The hollow arm of a loader carries motor cables, an air hose and oil lines. Its outer end is open, and chips and oil mist would get in, so please close it.

The arm is a level square tube, 890 mm long, 180 mm outside, 6 mm wall, 18 mm outer corner radius. Take the centre of its end as datum. The closure is welded on before the arm is stress-relieved and painted, and it never has to come off. It carries no working load. Any liquid that collects in the tube should have a way out near the bottom. We make 20 arms a year.

With no load to carry and no need to open it, a welded plate is enough. I make it S235, 6 mm thick like the tube's wall, so both sides of the seam heat alike. It is laser-cut to the tube's own outline, 180 mm square with 18 mm corners, and nothing stands out beyond the arm.

Four 6 mm vents go through it. The lowest is 80 mm below the centre, so only about 1 mm of liquid stays in, and 7 mm of plate is left under the hole for the weld. Just 8 mm higher, it would let liquid out only once it stood about 9 mm deep. On a floor 168 mm wide and 890 mm long that is about 1.3 litres, if it finds no other way out. The other three lie higher up. At 6 mm they let in far less dirt than the open end did.

The model, in build123d:

```python
"""Arm tip cap, drawn lying flat: the origin is the centre of the tube's end, +Y is up on the arm and +Z points out of it."""

import math
from collections import namedtuple
from build123d import *

end_cap_t = 6
lead_in = 0.5
arm_w = 180
arm_r = 18
drill_point = 118
UP = (0, 0, 1)
UNDER = (Align.CENTER, Align.CENTER, Align.MAX)
Holes = namedtuple("Holes", "spots face d depth thread pitch thread_depth seat reamed blind", defaults=(0, 0, 0, None, False, False))


def plain(d, depth, spots, face=UP):
    return Holes(spots, face, d, depth)


arm_tip_cap_holes = {"vents": plain(6, end_cap_t, [(x, y, end_cap_t) for x, y in ((-20, 15), (72, -15), (-65, 2), (-65, -80))])}  # the lowest drains the arm


def mouths(holes, sink=0):
    return [Plane(spot, z_dir=holes.face).offset(-sink).location for spot in holes.spots]


def drill(*sets):
    """Cuts sets of holes into the part that is being built."""
    for holes in sets:
        with Locations(*mouths(holes)):
            Cylinder(holes.d / 2, holes.depth, align=UNDER, mode=Mode.SUBTRACT)
            if holes.thread:
                Cylinder(holes.thread / 2, holes.thread_depth, align=UNDER, mode=Mode.SUBTRACT)
            if holes.seat:
                Cylinder(holes.seat[0] / 2, holes.seat[1], align=UNDER, mode=Mode.SUBTRACT)
            if holes.reamed:
                Cone(holes.d / 2, holes.d / 2 + lead_in, lead_in, align=UNDER, mode=Mode.SUBTRACT)
        if holes.blind:
            with Locations(*mouths(holes, holes.depth)):
                Cone(0, holes.d / 2, holes.d / 2 / math.tan(math.radians(drill_point / 2)), align=UNDER, mode=Mode.SUBTRACT)


with BuildPart() as cap:
    with BuildSketch():
        RectangleRounded(arm_w, arm_w, arm_r)
    extrude(amount=end_cap_t)
    drill(*arm_tip_cap_holes.values())

result = cap.part
```
